The electronics housing of a robotic mower closes along one flat joint, which must keep out hose jets for years outdoors; this part seals it. It lies in a groove in the lower half's rim, 4.8 mm wide and 3.1 mm deep with 0.8 mm root radii, and the upper half's flat flange is pulled down on to the rim by 20 screws, at most 115 mm apart. The groove's inner edge runs 0.1 mm outside these corners (x from the centre line, y, radius; mirrored to the other side): (66, 80, 15), (143, 150, 14), (143, 188, 14), (125, 212, 20), (125, 388, 20), (100, 412, 20), (100, 612, 16). 30,000 are needed a year, and the joint must open and close again for repairs.

The plastic flange can bow between screws that stand up to 115 mm apart, so the seal must be soft and must follow a varying gap. I choose silicone, which stays elastic outdoors and recovers when the housing is opened.

The section is 3 mm wide and 4 mm high. Closed, the groove leaves 3.1 mm, so the cord is squeezed by 0.9 mm, or 22 %. Rubber keeps its volume: 3 × 4 / 3.1 makes it 3.9 mm wide, which still fits the 4.8 mm groove. A cord that filled the groove would hold the flange off the rim.

It is pressed as an endless ring in the groove's own plan, centred in it. There is no joint to leak, and it lies in the hollow corners without being pulled out of them. The mould parts at half height, which puts the flash on the sides, away from both sealing faces.

The model, in build123d:

```python
"""Cover seal."""

import math
from build123d import *

RIM_Z = 150
TUB = [(0, 80), (66, 80, 15), (143, 150, 14), (143, 188, 14), (125, 212, 20), (125, 388, 20), (100, 412, 20), (100, 612, 16), (0, 612)]
GROOVE_W = 4.8
GROOVE_DEEP = 3.1
SEAL_W = 3
SEAL_H = 4


def whole(half):
    """The whole of a symmetric outline."""
    return [*half, *((-p[0], *p[1:]) for p in reversed(half) if p[0])]


def bends(points):
    """Each corner with its radius, the way in, the way out and the angle that it turns by."""
    for a, b, c in zip(points[-1:] + points[:-1], points, points[1:] + points[:1]):
        way_in, way_out = Vector(b[0] - a[0], b[1] - a[1]).normalized(), Vector(c[0] - b[0], c[1] - b[1]).normalized()
        yield Vector(*b[:2]), b[2] if len(b) > 2 else 0, way_in, way_out, math.atan2(way_in.cross(way_out).Z, way_in.dot(way_out))


def grown(points, by):
    """The outline moved outward."""
    hand = math.copysign(1, sum(bend[4] for bend in bends(points)))
    out = []
    for at, radius, way_in, way_out, turn in bends(points):
        at += Vector(way_in.Y + way_out.Y, -way_in.X - way_out.X) * (hand * by / (1 + math.cos(turn)))
        out.append((at.X, at.Y, radius and max(radius + by * hand * math.copysign(1, turn), 0.3)))
    return out


def outline(points):
    """The closed wire through the corners, rounded where they have a radius."""
    stops, edges = [], []
    for at, radius, way_in, way_out, turn in bends(points):
        if abs(turn) > 1e-6:
            reach = radius * math.tan(abs(turn) / 2)
            stops.append((at - way_in * reach, way_in, at + way_out * reach))
    for (start, way, end), following in zip(stops, stops[1:] + stops[:1]):
        if (end - start).length > 1e-6:
            edges.append(Edge.make_tangent_arc(start, way, end))
        edges.append(Edge.make_line(end, following[0]))
    return Wire(edges)


def lofted(plans, on=Plane.XY):
    """A ruled solid through outlines, given by height."""
    return Solid.make_loft([on.offset(height) * outline(points) for height, points in plans.items()], ruled=True)


def slab(points, start, end, taper=0.0, on=Plane.XY):
    """The outline at start, carried to end and drawn in by taper a millimetre."""
    if not taper:
        return Solid.extrude(on.offset(start) * Face(outline(points)), on.z_dir * (end - start))
    return lofted({start: points, end: grown(points, -taper * abs(end - start))}, on)


def band(outer, inner, start, end, taper=0.0):
    """A band round the tub's outline, between two offsets."""
    return slab(grown(whole(TUB), outer), start, end, taper) - slab(grown(whole(TUB), inner), start, end, -taper)


middle = GROOVE_W / 2 + 0.1
with BuildPart() as seal:
    add(band(middle + SEAL_W / 2, middle - SEAL_W / 2, RIM_Z - GROOVE_DEEP, RIM_Z - GROOVE_DEEP + SEAL_H))

result = seal.part
```
